Where a robot's cable conduit enters the outer arm, this piece under a 2 mm steel panel takes the conduit's swivel and grips the harness below it. About the swivel's axis and down from the panel's underside, with X forward, the swivel brings an M32 × 1.5 thread that reaches 7 mm down through the panel; two M3 screws come through the panel at X 20.5, 19 mm to each side; and a clip round the 16 mm harness needs a flat face at X −10.3, with an M4 thread 18 mm to the side and 17.5 mm down. Panel and piece lift out together through a 50 mm wide window, another block begins at X −25, plugs lie 29 mm down, the conduit weighs about 1 kg and turns with every move, and 1,000 a year are needed.

A 2 mm panel can't hold an M32 thread, so the thread needs a thicker piece behind it. The swivel's hexagon then clamps the panel against this block. At 10 mm thick, the block takes the full 7 mm of thread.

The clip's face looks sideways and sits well below the panel. Rather than add a bracket, I leave a post standing at one rear corner, 15 mm high, with its face 10.3 mm behind the axis. The harness then hangs in line with the swivel and touches no edge. The post is 13.7 mm deep, so the M4 has plenty of thread.

In plan the block is 51 by 46 mm: 7 mm of metal beside the M32 thread, 2 mm free on each side in the window, and 1 mm to the block behind. The two M3 threads keep it from turning with the swivel.

It is milled from 6061 flat bar; the clip's thread is cut in a jig.

The model, in build123d:

```python
"""Swivel block."""

import math
from typing import NamedTuple
from build123d import *

PITCH = {3: 0.5, 4: 0.7, 5: 0.8, 6: 1, 8: 1.25, 10: 1.5, 12: 1, 28: 1.5, 32: 1.5}
DOWN = (0, 0, -1)
FITTING_M = 32
BLOCK, BLOCK_T, BLOCK_POST = (-24, 27, 46), 10, (13, 15)  # the swivel's block, and the inner edge and height of its post for the clip
BUNDLE_D = 16
CLIP_BAND = (12, 0.8)
CLIP_LINER = (14.4, 1.5)
CLIP_HOLE_AT = 18


class Holes(NamedTuple):
    """A pattern of like holes: their mouths, the way the drill goes, and a counterbore (d, depth) or countersink."""
    name: str
    spots: list
    way: tuple
    d: float
    depth: float
    kind: str = "drill"
    blind: bool = False
    head: tuple = ()
    sink: float = 0
    fine: float = 0

    @property
    def pitch(self):
        return self.fine or PITCH[self.d]


CLIP_BACK = BUNDLE_D / 2 + CLIP_LINER[1] + CLIP_BAND[1]  # from the harness' middle to the face that its clip is screwed to
PANEL_SPOTS = [(BLOCK[1] - 6.5, y) for y in (19, -19)]


def at(spots, z):
    return [(p[0], p[1], z) for p in spots]


def block(x0, x1, y0, y1, z0, z1, mode=Mode.ADD):
    with Locations(((x0 + x1) / 2, (y0 + y1) / 2, (z0 + z1) / 2)):
        Box(abs(x1 - x0), abs(y1 - y0), abs(z1 - z0), mode=mode)


def outline(points, radii=0, plane=Plane.XY):
    """A polygon with rounded corners, as a face."""
    radii = radii if isinstance(radii, (list, tuple)) else [radii] * len(points)
    edges, ends = [], []
    for k, r in enumerate(radii):
        a, p, b = Vector(*points[k - 1]), Vector(*points[k]), Vector(*points[(k + 1) % len(points)])
        u, v = (a - p).normalized(), (b - p).normalized()
        half = math.acos(max(min(u.dot(v), 1), -1)) / 2
        reach = r / math.tan(half)
        ends.append((p + u * reach, p + (u + v).normalized() * (r / math.sin(half) - r) if r else None, p + v * reach))
    for k, (a, mid, b) in enumerate(ends):
        edges += [Edge.make_three_point_arc(a, mid, b)] if mid is not None else []
        edges.append(Edge.make_line(b, ends[(k + 1) % len(ends)][0]))
    return plane * Face(Wire(edges))


def slab(x0, x1, y0, y1, r, z):
    return outline([(x0, y0), (x1, y0), (x1, y1), (x0, y1)], r, Plane.XY.offset(z))


def drill(*patterns):
    for h in patterns:
        r = h.d / 2
        mouth = [(h.head[0] / 2, 0), (h.head[0] / 2, h.head[1]), (r, h.head[1])] if h.head else [(h.sink / 2, 0), (r, h.sink / 2 - r)] if h.sink else [(r, 0)]
        core = (h.d - h.pitch) / 2 if h.kind == "tap" else r - 0.1
        beyond = 3 * h.pitch if h.kind == "tap" else 1.5
        end = [(core, h.depth), (core, h.depth + beyond), (0, h.depth + beyond)] if h.blind and h.kind != "drill" else [(0, h.depth)]
        tool = Solid.revolve(outline([(0, -0.5), (mouth[0][0], -0.5), *mouth, (r, h.depth), *end], 0, Plane.XZ), 360, Axis.Z)
        add([Plane(p, z_dir=h.way) * tool for p in h.spots], mode=Mode.SUBTRACT)


ARM_CLIP_Z = -BLOCK_T - BLOCK_POST[1] / 2
BLOCK_HOLES = {
    "swivel": Holes("swivel thread", [(0, 0, 0)], DOWN, FITTING_M, BLOCK_T, "tap"),  # M32 x 1.5 conduit thread
    "panel": Holes("panel screws", at(PANEL_SPOTS, 0), DOWN, 3, BLOCK_T, "tap"),
    "clip": Holes("clip screw", [(-CLIP_BACK, CLIP_HOLE_AT, ARM_CLIP_Z)], (-1, 0, 0), 4, -CLIP_BACK - BLOCK[0], "tap"),
}


def block_plan():
    return slab(BLOCK[0], BLOCK[1], -BLOCK[2] / 2, BLOCK[2] / 2, [4, 4, 4, 0], 0)


with BuildPart() as piece:
    extrude(block_plan(), amount=-BLOCK_T)
    block(BLOCK[0], -CLIP_BACK, BLOCK_POST[0], BLOCK[2] / 2, -BLOCK_T - BLOCK_POST[1], -BLOCK_T)
    drill(*BLOCK_HOLES.values())

result = piece.part
```
